A servo hangs shaft down between the two upright plates of a small robot's turret; please design what holds it. Datum: the shaft's axis, x forward, y left, with the servo's ears resting at z = 0.

- Servo: the case is 40.4 x 20 mm, passes down through your part, and is centred at x = -10.1. The 4.5 mm ear holes are at x = 14.65 and -34.85, y = ±5. A thin rib under each ear runs 3.5 mm out from the case.
- Right plate: inner face at y = -11, 4 mm thick. It has a slot at x = 11.85 to 17.15, and a notch open to the rear from x = -22.85.
- Left plate: inner face at y = 14.5, 2 mm thick, with slots at x = 11.85 to 17.15 and -13.15 to -6.85.
- The slots' height will be cut to suit you.

The servo stalls at 2.38 N m. Screws go in from above. 2,000 a year, indoor use.

Everything lies in one plane, so this is a flat plate, laser-cut from 4 mm 6061-T6. The servo's four M4 screws thread straight into it, with 5.7 turns each, and no nuts are needed under the ears. At stall the ears push with 2.38 / 0.0495 = 48 N, which is little for such a plate.

The window is 40.9 x 20.5 mm, 0.25 mm clear all round, so the shaft can find its own centre before the screws are set. Notches 3 mm wide, reaching 4 mm out from the case, take the ribs.

On the right the window would leave a strip of only 0.75 mm beside the upright plate. I leave it out, and the mount is open there from x = -23 to 10.35. The rear right corner reaches into the plate's open notch instead.

The tabs end flush with the uprights' outer faces. The body between them is 25.5 mm wide at the front and also spaces the two plates.

The part in OpenSCAD (millimetres):

```openscad
// Waist mount. Its underside lies on z = 0 here, so the servo's ears rest at z = 4.

$fn = 96;
eps = 0.01;

SHEET = 2;
THICK = 4;
M4 = 4;
SERVO_L = 40.4;
SERVO_W = 20;
SERVO_AXIS = 10.1;
SERVO_MID = SERVO_AXIS - SERVO_L / 2;
SERVO_HOLE_X = 49.5;
SERVO_HOLE_Y = 10;
SERVO_PLAY = 0.5;
RIB_NOTCH = [4, 3];
SERVO_HOLES = [for (i = [1, -1], j = [1, -1]) [SERVO_MID + i * SERVO_HOLE_X / 2, j * SERVO_HOLE_Y / 2]];
// their inner faces
SHOULDER_PLATE_Y = -11;
TURRET_SIDE_Y = 14.5;
MOUNT_TAB = [12, 17];
MOUNT_REAR_TAB = [-13, -7];
MOUNT_FINGER_X = -23;
MOUNT_X = [-39, 19];

right = SHOULDER_PLATE_Y;
left = TURRET_SIDE_Y;
rear = MOUNT_X[0];
front = MOUNT_X[1];

// A polygon with rounded outer corners.
module outline(corners, radius = 1) {
    offset(r = radius) offset(delta = -radius) polygon(corners);
}

module window(x, y, radius) {
    outline([[x[0], y[0]], [x[1], y[0]], [x[1], y[1]], [x[0], y[1]]], radius);
}

module holes(diameter, places) {
    for (place = places) translate(place) circle(d = diameter);
}

// The cut-out for a standard servo (40 x 20 case), with notches for the ribs on its ears.
module servo_window(notch = RIB_NOTCH) {
    translate([SERVO_MID, 0]) {
        square([SERVO_L + SERVO_PLAY, SERVO_W + SERVO_PLAY], center = true);
        offset(r = 1) square([SERVO_L + 2 * notch[0] - 2, notch[1] - 2], center = true);
    }
}

// Opens the right side of the servo window, up to its front edge.
module side_opening() {
    translate([SERVO_MID, right - eps])
        square([(SERVO_L + SERVO_PLAY) / 2, -right + eps]);
}

linear_extrude(THICK)
    difference() {
        union() {
            difference() {
                outline([[rear, -6.5], [-30, right - THICK], [MOUNT_FINGER_X, right - THICK],
                         [MOUNT_FINGER_X, 0], [0, 0], [0, right],
                         [front, right], [front, left], [-34, left], [rear, 8.5]]);
                side_opening();
            }
            window(MOUNT_TAB, [right - THICK, left + SHEET], 0.5);
            window(MOUNT_REAR_TAB, [left - 1, left + SHEET], 0.5);
        }
        servo_window();
        holes(M4, SERVO_HOLES);
    }
```
